Two of these stand upright in a drone's nose, one on each side of a tilting camera that weighs about 8 g.

Take the camera's pivot as datum, x toward the tail, y toward the belly.

- The craft's two main plates have inner faces at y = 13 and y = -17, and are 2 mm thick.
- Both have slots of 5.8 x 2.2 mm, centred at x = 0.5 and x = 11.3, which must locate this part without screws.
- A soft bearing piece passes through this part at the pivot. Its section is 9 mm along x by 7 mm along y, with 2 mm corners, and it must not turn.
- A standoff stands in the same plane in front, its near face at x = -9.
- The pivot screw squeezes the bearing piece against the camera.
- The same part should fit left and right. 6,000 a year.

The slots decide the thickness: 2 mm sheet leaves 0.2 mm of play. I rout the part from phenolic laminate, and being flat it fits either side.

The body is 30 mm high, to fill the gap between the main plates, and runs from x = -8.5 to 17. That leaves 0.5 mm to the standoff. Two tabs on each edge, 5.6 mm wide, reach 2 mm out and end flush with the main plates' outer faces. Once the main plates are screwed together, the tabs cannot leave their slots.

A cutter would leave a fillet where tab meets shoulder, and the part would then not seat. So each of these corners has a 1.7 mm round relief, wide enough for a 1.5 mm cutter.

The opening at the pivot has the bearing piece's own shape, 9 x 7 mm, so the piece cannot turn when the camera is tilted. It leaves 4 mm of sheet in front. The rear edge is waisted by 2.9 mm, as far as the rear tabs' side at x = 14.1.

The part in CadQuery (millimetres):

```python
"""Side plate. Lying flat, about the camera's pivot: x toward the tail, y toward the bottom plate."""

import cadquery as cq

PLATE_T = 2
ARM_T = 6
BODY_GAP = 30  # between bottom and top plate
TAB_YS = [-52.5, -41.7]
TAB_L = 5.6
SIDE_FRONT, SIDE_BACK, SIDE_WAIST, SHOULDER_RELIEF = -61.5, -36, 4, 1.7
MOTOR_H = 20
MOTOR_STUD = 13
MOUNT_BOSS = (9, 7)
CAMERA_Y = -53
CAMERA_Z = 26
Z_SEAT = MOTOR_STUD
Z_ARM = Z_SEAT + MOTOR_H
Z_BOTTOM = Z_ARM + ARM_T
Z_TOP = Z_BOTTOM - BODY_GAP


def add_tab(profile, x, y, way):
    """A tab with relieved shoulders, drawn toward +x (way 1, tab down) or -x (way -1, tab up)."""
    side, relief = way * TAB_L / 2, way * SHOULDER_RELIEF
    tip = y - way * PLATE_T
    depth = y + relief / 2
    return (
        profile.lineTo(x - side - relief, y)
        .threePointArc((x - side - relief / 2, depth), (x - side, y))
        .lineTo(x - side, tip)
        .lineTo(x + side, tip)
        .lineTo(x + side, y)
        .threePointArc((x + side + relief / 2, depth), (x + side + relief, y))
    )


front, back, high, low = SIDE_FRONT - CAMERA_Y, SIDE_BACK - CAMERA_Y, Z_BOTTOM - CAMERA_Z, Z_TOP - CAMERA_Z
tab_xs = [y - CAMERA_Y for y in TAB_YS]

# the sheet between the two rear tabs keeps their full width, so the waist stops at their side, short of SIDE_WAIST
waist_x = tab_xs[-1] + TAB_L / 2
waist_rise = 5 * (back - waist_x) / SIDE_WAIST
waist = [
    (back, low + 5),
    (waist_x, low + 5 + waist_rise),
    (waist_x, high - 5 - waist_rise),
    (back, high - 5),
]

profile = cq.Workplane("XY").moveTo(front, low)
for x in tab_xs:
    profile = add_tab(profile, x, low, 1)
profile = profile.lineTo(back, low)
for point in waist:
    profile = profile.lineTo(*point)
profile = profile.lineTo(back, high)
for x in reversed(tab_xs):
    profile = add_tab(profile, x, high, -1)
profile = profile.lineTo(front, high).close()

plate = profile.extrude(PLATE_T / 2, both=True).edges("|Z and (<X or >X)").fillet(1)

boss = cq.Workplane("XY").box(*MOUNT_BOSS, 2 * PLATE_T).edges("|Z").fillet(2)

result = plate.cut(boss)
```
